- Joins the plus terminals of a rectifier, a chopper and six capacitors in a 300 A welding supply. 400 a year.
- Datum: the chopper's plus terminal; x to the right, z up. All terminals are M6 and lie in one plane.
- Rectifier plus: x -115, z 0. Capacitor plus: x 130.85 and 210.85, each at z -60, 18 and 96. Each capacitor's minus terminal is 31.7 to the left of its plus.
- A minus plate covers the capacitors in front of this part, with 1 mm of film between. It reaches the minus terminals through spacers 14 in diameter, which need 4 of air all round.
- Toward the rectifier, the minus conductor lies in the same plane, with its upper edge at z -17. Keep 6 from it.
- Earthed sheet stands at x 238.5.
- Current: 300 A at 35% duty, switched fast by the chopper.

Each time the chopper switches off, the inductance of its supply loop makes a voltage spike. A wide plate close behind the minus plate keeps that loop small, because the two currents run opposite ways 1 mm apart. So the capacitors share one plate, 144 × 188 mm, instead of separate straps.

All eight terminals lie in one plane, so the part is flat: 3 mm ETP copper, laser cut, without a bend. Six 22 mm holes let the 14 mm minus spacers through with 4 mm of air.

A tongue 24 mm wide runs 210 mm across to chopper and rectifier. Its middle is 1 mm above the terminals, which gives the 6 mm gap to the minus conductor.

300 A at 35% heats like 300 × √0.35 = 177 A. At a 6.6 mm screw hole the tongue has (24 - 6.6) × 3 = 52 mm², so it carries 3.4 A/mm².

The part in CadQuery (millimetres):

```python
"""Plus link bar. The brief's datum, the chopper's plus terminal, stands here at x 70, z 278; the plate lies on the terminals at y 0."""

import cadquery as cq

CRANK_Z = 250
BAR = (24, 3)
BAR_HOLE = 6.6
LINK_Z = CRANK_Z + 14
LINK_OFFSET = BAR[0] / 2 + 3
CHOPPER_X = 70
BRIDGE_X = -65
BRIDGE_DC = 20
CAPACITOR_X, CAPACITOR_Z, CAPACITOR_PITCH = (185, 265), (218, 296, 374), 31.7  # six cans share the 150 A of ripple: 25 A each in a 300 A weld, 15 A over the duty
LINK_RIM = (32, 16)
LINK_CLEAR = 22
MODULE_PITCH = 28


def about(size, middle=0):
    return middle - size / 2, middle + size / 2


def inset(span, by):
    return span[0] + by, span[1] - by


def module_holes(pole):
    """Screws of the plus (1) or minus (-1) link plate in the bridge and the chopper."""
    return [(x, LINK_Z + pole * MODULE_PITCH / 2) for x in (BRIDGE_X + BRIDGE_DC, CHOPPER_X)]


def can_holes(pole):
    """The plus (1) or minus (-1) terminals of the capacitors, or their studs (0)."""
    return [(x + pole * CAPACITOR_PITCH / 2, z) for x in CAPACITOR_X for z in CAPACITOR_Z]


LINK_FIELD = (inset(CAPACITOR_X, -LINK_RIM[0]), inset(CAPACITOR_Z[::2], -LINK_RIM[1]))


def link_plate(pole):
    """A plate over all the capacitors, clear of their other pole, with a tongue over chopper and bridge."""
    (left, right), (low, high), tip = *LINK_FIELD, BRIDGE_X + BRIDGE_DC - BAR[0] / 2
    under, over = about(BAR[0], LINK_Z + pole * LINK_OFFSET)
    return (
        cq.Workplane("XZ")
        .polyline([(tip, under), (left, under), (left, low), (right, low), (right, high), (left, high), (left, over), (tip, over)])
        .close()
        .extrude(BAR[1])
        .edges("|Y")
        .fillet(3)
        .faces("<Y")
        .workplane(origin=(0, 0, 0))
        .pushPoints(module_holes(pole) + can_holes(pole))
        .hole(BAR_HOLE)
        .pushPoints(can_holes(-pole))
        .hole(LINK_CLEAR)
    )


result = link_plate(1)
```
